Please design the fixed foot under a patrol robot's turning camera head. Datum: the centre of its underside, z up.

It stands on a sheet pedestal with four M8 threads on a 160 mm circle, bolted from above. A 90 mm hole in the pedestal's middle lets the leads and a key through. The robot's cover surrounds it with a 188 mm round hole at about z 5; a foam ring, 12 mm high from z 1, seals against a straight 184 mm rim.

On top it locates a spindle flange, 49.94 mm across and 6 mm thick, whose top lies at z 76. Four M5 screws on a 38 mm circle enter the flange from below. Three 5 mm leads come down the axis. The turning head starts at z 78.

The head weighs 13 kg with its centre at z 264; allow 1 g sideways and 3 g vertically. Rain runs over the part. 200 a year.

A round part with a centred seat is lathe work, and 6061 bar needs no tool of its own. Powder coating protects it outdoors. The recess for the spindle is masked: its flange has 0.06 mm of clearance, and a coat of 0.06 mm or more on the wall would take at least 0.12 mm off the diameter.

The lowest 20 mm is a straight rim of 184 mm for the foam ring. Above it a cone narrows to 100 mm at z 76, so water runs off. The inside is hollowed out from below to 136 mm, which saves weight and gives room for a key.

A recess 50 mm wide and 6 mm deep centres the spindle's flange. Under it lies an 8 mm web with four 5.5 mm holes for the M5 screws and a 20 mm hole for the leads.

The M8 bolts stand outside the hollow. Their heads sit at z 22 in 14 mm slots, milled outward through the cone, so they are reached from above and rain runs out. Plain 14 mm bores would hold it: their lowest edge would lie at z 26.7, so water would stand 4.7 mm deep round each head and could creep down the bolt into the robot. The slots end 2 mm above the rim, which stays whole for the foam ring. Their level floor still keeps a film of water, so the bolts go in with sealant under their heads. At 1 g the head tips with 128 N x 0.264 m = 34 Nm, about 150 N on each of two bolts.

The model, in build123d:

```python
"""Pan base."""

import math
from build123d import *

def sin(degrees):
    return math.sin(math.radians(degrees))


def cos(degrees):
    return math.cos(math.radians(degrees))


def ring(circle, count, start=0):
    """Points evenly spaced on a bolt circle."""
    return [(circle / 2 * cos(start + 360 * k / count), circle / 2 * sin(start + 360 * k / count)) for k in range(count)]


base_z = 921
base_r = 92
base_bolts, base_bolt_seat = ring(160, 4, 45), 22
tilt_z = 1203
head_bottom = -198
base_top = tilt_z + head_bottom - 8 - base_z
base_profile = [(68, 0), (base_r - 0.5, 0), (base_r, 0.5), (base_r, 20), (50, base_top), (25, base_top), (25, base_top - 6), (10, base_top - 6), (10, base_top - 14), (48, base_top - 14), (68, 35)]
spindle_screws = ring(38, 4, 45)
CUT = Mode.SUBTRACT


def outline(corners):
    """A face from corners (u, v) or (u, v, radius)."""
    with BuildSketch() as sketch:
        Polygon(*[c[:2] for c in corners], align=None)
        for u, v, *r in corners:
            if r and r[0]:
                fillet(sketch.vertices().sort_by_distance((u, v, 0))[0], r[0])
    return sketch.face()


def discs(plane, points, d, height, mode=Mode.ADD):
    with BuildSketch(plane) as sketch:
        with Locations(*points):
            Circle(d / 2)
    extrude(sketch.sketch, amount=height, dir=plane.z_dir, mode=mode)


def drill(plane, points, d, depth):
    discs(plane, points, d, -depth, CUT)


def turned(profile, mode=Mode.ADD, plane=Plane.XY, arc=360):
    """A profile of (radius, height) revolved about the plane's normal."""
    revolve(plane * (Plane.XZ * outline(profile)), Axis(plane.origin, plane.z_dir), arc, mode=mode)


with BuildPart() as part:
    turned(base_profile)
    discs(Plane.XY, base_bolts, 9, base_bolt_seat, CUT)
    # the bolts' seats run outward through the cone, so that rain drains off; the heads are bedded in sealant
    with BuildSketch(Plane.XY.offset(base_bolt_seat)):
        for u, v in base_bolts:
            SlotCenterPoint((1.2 * u, 1.2 * v), (u, v), 14)
    extrude(amount=base_top, dir=(0, 0, 1), mode=CUT)
    drill(Plane.XY.offset(base_top), spindle_screws, 5.5, 14)

result = part.part
```
